Behind the wearer's thigh, a curved metal cuff pushes the leg. Two of these pieces carry it on the brace's tube, so that the plastic housing between them bears no load.

Requirements, from the tube's axis:
- The tube is 6061-T6, 27 mm outside with a 1.5 mm wall, plain, with no holes to spare. A 23.6 mm slider runs in its 24 mm bore, past the upper piece.
- The cuff is 2.5 mm thick. Its flat back lies 17.5 mm inboard of the axis.
- One M5 x 25 screw per piece comes through the cuff from the leg's side, 19 mm ahead of the axis.
- The housing's outer face is 17 mm inboard. Its window is 10.6 mm along the tube, and reaches from 24.3 mm ahead of the axis to 10.3 mm behind.
- The cuff takes 70 N on a line 94 mm from the axis: 3.3 N m of twist on each piece.
- It must slide along the tube until tightened.
- 80 a year.

With no holes allowed in the tube, the piece has to grip it. I make a split collar and let the cuff's own screw close it, so no further fastener is needed.

It is milled from 6061 plate: outline, 27.08 mm bore and slit in one set-up, then faced to 10 mm, which passes the 10.6 mm window. The wall round the tube is 2.46 mm. A bore of the tube's own 27 mm would leave no play to slide, so it is drawn 0.08 mm wider, and finished 0.05 to 0.1 mm over the tube. A flat foot, 33 mm long, reaches 17.5 mm inboard, so it stands 0.5 mm proud of the housing and the cuff seats on metal.

The 3 mm slit runs from the bore through the ear. On the cuff's side the hole is 5.5 mm clear; beyond the slit it is threaded M5, and the screw gets 8.5 mm of thread. At 1.5 kN of screw tension and a friction of 0.15, the grip is roughly 0.15 x 2 x 1,500 N x 13.5 mm = 6 N m against 3.3, still to be tested.

The same tension squeezes the tube. The screw pulls 19 mm from the axis and the piece's thin wall only 14.75 mm, so that wall is drawn with up to 1,500 N x 19 / 14.75 = 1,930 N. Spread evenly, this puts about 1,930 N / (1.5 mm x 10 mm) = 130 MPa into the tube's wall, which yields at some 275 MPa, and narrows the bore by 130 / 69,000 x 25.5 mm = 0.05 mm of the slider's 0.4 mm of play. Twice the tension would mean 260 MPa, too near to yielding. So the screw is tightened to 0.2 x 1,500 N x 5 mm = 1.5 N m and no more. Uneven pressure would stress the tube and narrow the bore further, so the slider must be tried past the tightened piece. If it rubs, the tension must come down, as far as the tested grip allows.

The part in CadQuery (millimetres):

```python
"""Cuff collar. The cuff's screw passes the foot and draws the slit shut."""

import math
import cadquery as cq

CLEAR = {3: 3.4, 4: 4.5, 5: 5.5}
TUBE_D = 27
COLLAR_W, COLLAR_WALL, COLLAR_HEEL, COLLAR_EAR, COLLAR_CORNER_R = 10, 2.5, 9, 5, 2  # two split collars carry the thigh cuff on the tube
COLLAR_SLIT_X, COLLAR_SLIT_W = -5, 3
COLLAR_PLAY = 0.08  # the collar slides on the tube until its screw is tightened; 0.05 to 0.1 will do
THIGH_IN = -17
THIGH_CUFF = dict(face=THIGH_IN - 0.5, screws_y=-19)


def polar(r, angle, about=(0, 0)):
    return (about[0] + r * math.cos(math.radians(angle)), about[1] + r * math.sin(math.radians(angle)))


def tangent(a, b):
    """From circle a to circle b, each (x, y, r) and passed anticlockwise if r is positive: the heading of the line that touches both."""
    dx, dy = b[0] - a[0], b[1] - a[1]
    return math.degrees(math.atan2(dy, dx) - math.asin((b[2] - a[2]) / math.hypot(dx, dy)))


def touch(circle, heading):
    return polar(circle[2], heading - 90, circle)


def belted(circles):
    """The outline of a belt round the circles."""
    outline = cq.Workplane("XY")
    for k, here in enumerate(circles):
        heading = tangent(circles[k - 1], here)
        turn = (tangent(here, circles[(k + 1) % len(circles)]) - heading) % 360
        start, middle, end = [touch(here, heading + turn * part) for part in (0, 0.5, 1)]
        outline = outline.lineTo(*start) if k else outline.moveTo(*start)
        outline = outline.threePointArc(middle, end)
    return outline.close()


def collar_outline():
    """In plan, about the tube: the foot lies under the cuff, and the ear takes its screw."""
    r, foot, ear = COLLAR_CORNER_R, THIGH_CUFF["face"], THIGH_CUFF["screws_y"] - COLLAR_EAR
    return belted([(0, 0, TUBE_D / 2 + COLLAR_WALL), (foot + r, COLLAR_HEEL - r, r), (foot + r, ear + r, r), (COLLAR_EAR - r, ear + r, r)])


bore = cq.Workplane("XY").circle((TUBE_D + COLLAR_PLAY) / 2).extrude(COLLAR_W, both=True)
slit = (
    cq.Workplane("XY")
    .center(COLLAR_SLIT_X, -TUBE_D / 2)
    .rect(COLLAR_SLIT_W, TUBE_D)
    .extrude(COLLAR_W, both=True)
)
collar = collar_outline().extrude(COLLAR_W / 2, both=True).cut(bore).cut(slit)

for d, way in ((CLEAR[5], -1), (5, 1)):
    screw = (
        cq.Workplane("YZ", origin=(COLLAR_SLIT_X, THIGH_CUFF["screws_y"], 0))
        .circle(d / 2)
        .extrude(way * TUBE_D)
    )
    collar = collar.cut(screw)

result = collar
```
